A magnet-driven shaft turns the wafer holder in an ultra-high-vacuum chamber. Its bearings, spacers and ring magnets are stacked on the shaft and have to be clamped from the upper end. Design the clamping part.

- Shaft: 304L tube, 20 mm outside, with a 15 mm bore; external thread M20x1, from 1 mm below the upper bearing's face to 7 mm above it. Below the thread is a relief 18.6 mm across and 2 mm long.
- Stack: 103 mm long, of which 24 mm is bearing steel, 45 mm samarium-cobalt magnets and 34 mm 304L spacers.
- It presses on the bearing's inner ring, 20 mm bore and 27 mm outside. Everything beyond 27 mm stands still and must not be touched.
- Room: it turns in a bore of 36 mm, whose roof is 8 mm above the bearing's face.
- Clamping must pass 1.7 N m from the magnets to the shaft by friction on the stack's two end faces, at a mean radius of 11.5 mm.
- It is tightened on the bench, with a common spanner, before the shaft goes into its housing.
- Baked at 150 °C; it must not trap gas.
- Ten a year.

Friction needs 1,700 N mm / (2 × 0.15 × 11.5 mm) = about 490 N of clamping, taking 0.15 as the coefficient. That is the need when all is warm, and the bake takes much more away. Per kelvin, 304L grows about 5 millionths more than bearing steel and 6 more than the magnets. At 150 °C, 130 K up, the shaft outgrows the stack by 130 × (24 × 5 + 45 × 6) / 1,000,000 = 0.05 mm. Shaft and stack together give about 0.006 mm per kN, so some 8.5 kN is lost until they cool.

A torque alone cannot be trusted with that. With 0.15 in the thread and under the face, 35 N m gives 35,000 N mm / (0.16 + 1.68 + 1.73 mm) = 9.8 kN; but the face is bare and dry, and at 0.3 under it only 6.6 kN is left, which the bake takes whole. So the nut is drawn up to 5 N m, which gives 0.9 to 1.4 kN, and then turned 20° further on the shaft. At a pitch of 1 mm that takes up 0.056 mm, or 9.3 kN, whatever the friction. The 10.2 to 10.7 kN in all leaves at least 1.7 kN at 150 °C. It pulls the shaft's relief, 95 mm² in section, to 113 MPa at most; 304L yields at 170 MPa. The nut can still be thin: 6 mm, which leaves 2 mm under the roof. Even if only half of that length bears, the shaft's thread, the weaker of the two, is sheared at 10,700 N / (0.75 × π × 18.9 × 3 mm²) = 80 MPa; 304L yields in shear at about 98 MPa.

The difficulty is the bearing. A body wider than the inner ring leaves more metal behind the spanner's flats, yet the nut may touch only that ring. So its lower face is a step 26 mm across and 1 mm high, inside the ring's 27 mm. The body above it is 30 mm across and turns 1 mm clear of the parts that stand still. In the 36 mm bore it has 3 mm all round.

Two flats, 27 mm apart, take an ordinary open spanner. Six would add milling and gain nothing on the bench.

It is turned and tapped from 304L, which suits the vacuum and the bake. But dry, on a shaft of the same steel, a bare thread is liable to seize. So the nut's thread is silver-plated, 5 µm thick. That takes 0.02 mm off its pitch diameter, and the usual 6H and 6g threads have at least 0.026 mm of play there.

The thread runs right through, but the clamped face shuts its lower end. Under a plain face, gas in the relief under the shaft's thread could only creep out along the helix between nut and shaft. So a slot 1 mm wide and 0.5 mm deep runs across the lower face, from the bore to the step's rim. The gas reaches it by one open turn of the shaft's thread.

The model, in FreeCAD:

```python
"""Rotor nut."""

import FreeCAD as App
import Part
from FreeCAD import Vector

NUT_FLATS = 27


def make_rotor_nut():
    collar = Part.makeCylinder(13, 1)
    body = Part.makeCylinder(15, 5, Vector(0, 0, 1))
    bore = Part.makeCylinder(10, 6)  # M20x1, silver-plated
    vent = Part.makeBox(15, 1, 0.5, Vector(0, -0.5, 0))  # for the relief under the shaft's thread
    flats = Part.makeBox(NUT_FLATS, 40, 6, Vector(-NUT_FLATS / 2, -20, 0))
    return collar.fuse(body).cut(bore).cut(vent).common(flats).removeSplitter()


result = make_rotor_nut()
Part.show(result)
```
